- Ballast for the foot of a floor lamp: at least 7 kg, 3,000 a year, in dry rooms.
- Datum: the foot's centre and the weight's top plane.
- A cover lies on top. Inside it is Ø338.4, with a flat of Ø290 and a corner radius of 24.2 mm. Depth available is 29.2 mm.
- A stud at the centre has a Ø15.8 collar, 12.8 mm across two flats, that reaches 4.7 mm down. A Ø40 washer and a nut clamp from below. The stud and its bush end 16.2 mm down, and a Ø4.4 wire loom needs 11 mm below that to turn.
- The clamp resists 14.5 N·m of overturning and 6 N·m of twist.
- A Ø5.6 flex enters at the back, 19 mm down.
- A junction box, 30 × 70 × 16 mm, hangs 82 mm behind the centre on two M4 screws 40 mm apart.
- An M4 earth screw needs bare metal 25 mm from the centre, towards the shade.
- A flat card and a felt ring, both Ø312, close the underside.

The weight must be heavy yet leave room for wiring, so I cast it in grey iron as a disc with a thick rim. It is Ø316 × 28 mm with an 8 mm web, and about 1.06 million mm³ gives 7.6 kg. The 28 mm depth leaves the loom its turning room.

Sand casting asks for 5° of draft and 4 mm fillets in the hollow. A bevel from Ø316 to Ø286 keeps the top edge clear of the cover's corner. A channel 20 mm wide and 18 mm high lets the flex through the rim.

A Ø64 seat is milled under the web for the washer and the earth screw. It leaves 5.5 mm of iron, 0.8 mm more than the collar's reach, so the nut clamps the weight and not the collar. The keyed hole is 16 × 13 mm, with 3.5 mm corners that a cutter can make. Two Ø6.6 holes, 160 mm apart, hold the casting for milling.

The part in OpenSCAD (millimetres):

```openscad
// Base weight. z = 0 is its underside, so the brief's top plane is at z = 28; +Y is the back, +X is towards the shade.

$fn = 96;

WEIGHT_D = 316;
WEIGHT_H = 28;
WEIGHT_TOP_D = 286;
WEIGHT_BEVEL = 5.5;
// underside of the weight
HOLLOW_D = 262;
WEB_T = 8;
SAND_DRAFT = 5;
SAND_FILLET = 4;
// bare spot face for the foot washer and the earth screw
SEAT_D = 64;
SEAT_DEPTH = 2.5;
CHANNEL_W = 20; // cord channel through the weight's rim
// holes that hold the weight for milling
FIXTURE_D = 6.6;
FIXTURE_SPAN = 160;
KEY_D = 16;
KEY_FLATS = 13;
KEY_CORNER = 3.5;
EARTH_D = 4;
EARTH_AT = 25;
BOX_Y = 82;
BOX_HOLES = 40;

SEAT_Z = WEIGHT_H - WEB_T + SEAT_DEPTH;

eps = 0.01;
rim = WEIGHT_D / 2;
depth = WEIGHT_H - WEB_T;
draft = tan(SAND_DRAFT);

module body_profile() {
    polygon([
        [0, 0],
        [rim - depth * draft, 0],
        [rim, depth],
        [rim - (WEB_T - WEIGHT_BEVEL) * draft, WEIGHT_H - WEIGHT_BEVEL],
        [WEIGHT_TOP_D / 2, WEIGHT_H],
        [0, WEIGHT_H]
    ]);
}

// Drafted section with filleted top corners; width is taken at z = 0,
// and the sides run on below it to open the underside.
module sand_profile(width, height) {
    skirt = 2 * SAND_FILLET;
    bottom = width / 2 + skirt * draft;
    top = width / 2 - height * draft;
    offset(r = SAND_FILLET, $fn = 64)
        offset(delta = -SAND_FILLET)
            polygon([[-bottom, -skirt], [bottom, -skirt], [top, height], [-top, height]]);
}

module weight_casting() {
    difference() {
        rotate_extrude($fn = 288)
            difference() {
                body_profile();
                sand_profile(HOLLOW_D, depth);
            }
        translate([0, WEIGHT_D, 0])
            rotate([90, 0, 0])
                linear_extrude(WEIGHT_D)
                    sand_profile(CHANNEL_W, depth - SAND_FILLET / 2);
    }
}

module seat() {
    cylinder(d = SEAT_D, h = SEAT_Z, $fn = 144);
}

module key() {
    linear_extrude(WEIGHT_H + eps)
        offset(r = KEY_CORNER)
            square([KEY_D - 2 * KEY_CORNER, KEY_FLATS - 2 * KEY_CORNER], center = true);
}

module fixture_holes() {
    for (x = [-FIXTURE_SPAN / 2, FIXTURE_SPAN / 2])
        translate([x, 0, 0])
            cylinder(d = FIXTURE_D, h = WEIGHT_H + eps);
}

module earth_holes() {
    for (p = [[-BOX_HOLES / 2, BOX_Y], [BOX_HOLES / 2, BOX_Y], [EARTH_AT, 0]])
        translate(p)
            cylinder(d = EARTH_D, h = WEIGHT_H + eps);
}

difference() {
    weight_casting();
    seat();
    key();
    fixture_holes();
    earth_holes();
}
```
